- Holds and protects an encoder module on the back of a small gimbal motor.
- Datum: the motor's rear face, 34 mm square, and its axis. Two M2 threads lie 12 mm to each side of the axis.
- The module is a board 15 mm square and 1 mm thick, with a chip 1 mm high in its middle. The chip must face the motor, on the axis, 1.5 mm from the datum.
- Thin wires leave the module toward one flank, midway between the M2 threads.
- The motor's own M3 screws stand on a 26 mm square, with heads or washers up to 7 mm across; their force must pass through metal only.
- Another circuit board passes 8 mm behind the datum.
- Dry outdoor air, some dust. 200 a year.

The chip's distance is what counts, so the cover itself sets it. A pocket 3.5 mm deep takes the module, bonded to its roof; board and chip use 2 mm and leave the 1.5 mm asked for. The pocket is 15.4 mm square, which centres the board in the cover to 0.2 mm. The M2 screws have another 0.2 mm of play in their 2.4 mm holes, so the chip could sit 0.4 mm off the axis, measured along a side. Set the cover's flanks flush with the motor's before tightening the screws; that takes out the second 0.2 mm.

The cover is printed in PA12: pocket, wire channel and notches come in one piece without a tool. With a roof of 1.5 mm it is 5 mm high, so 3 mm stays free below the other board.

Nylon creeps under a tight screw. I therefore cut away all four corners, in arcs of 4.5 mm radius about the M3 screws. Their force reaches the motor without passing through the cover, and the widest washers have 1 mm to spare.

Two M2 screws hold the cover. Their heads sink 2 mm, and 3 mm of nylon remains under them. A channel 4 mm wide leads the wires out to the flank.

The part in CadQuery (millimetres):

```python
"""Encoder cover."""

import cadquery as cq

M2_CLEAR = 2.4
SQUARE = 34
COVER_H, COVER_NOTCH, COVER_SEAT, COVER_SCREWS, ENCODER_W = 5, 8.5, 3, 24, 15


def cover_outline(height, play=0):
    """Its corners are cut away, so that the drive's screws bear on metal."""
    notches = (
        cq.Workplane("XY")
        .rarray(SQUARE, SQUARE, 2, 2)
        .rect(2 * (COVER_NOTCH - play), 2 * (COVER_NOTCH - play))
        .extrude(height)
        .edges("|Z")
        .fillet(4.5 - play)
    )
    return (
        cq.Workplane("XY")
        .rect(SQUARE + 2 * play, SQUARE + 2 * play)
        .extrude(height)
        .cut(notches)
    )


pocket = (
    cq.Workplane("XY")
    .rect(ENCODER_W + 0.4, ENCODER_W + 0.4)
    .extrude(COVER_H - 1.5)
    .union(cq.Workplane("XY").box(SQUARE, 4, COVER_H - 1.5, centered=(False, True, False)))
)

cover = (
    cover_outline(COVER_H)
    .cut(pocket)
    .faces(">Z")
    .workplane(origin=(0, 0, COVER_H))
    .pushPoints([(0, -COVER_SCREWS / 2), (0, COVER_SCREWS / 2)])
    .cboreHole(M2_CLEAR, 2 * 2.2, COVER_H - COVER_SEAT)
)

result = cover
```
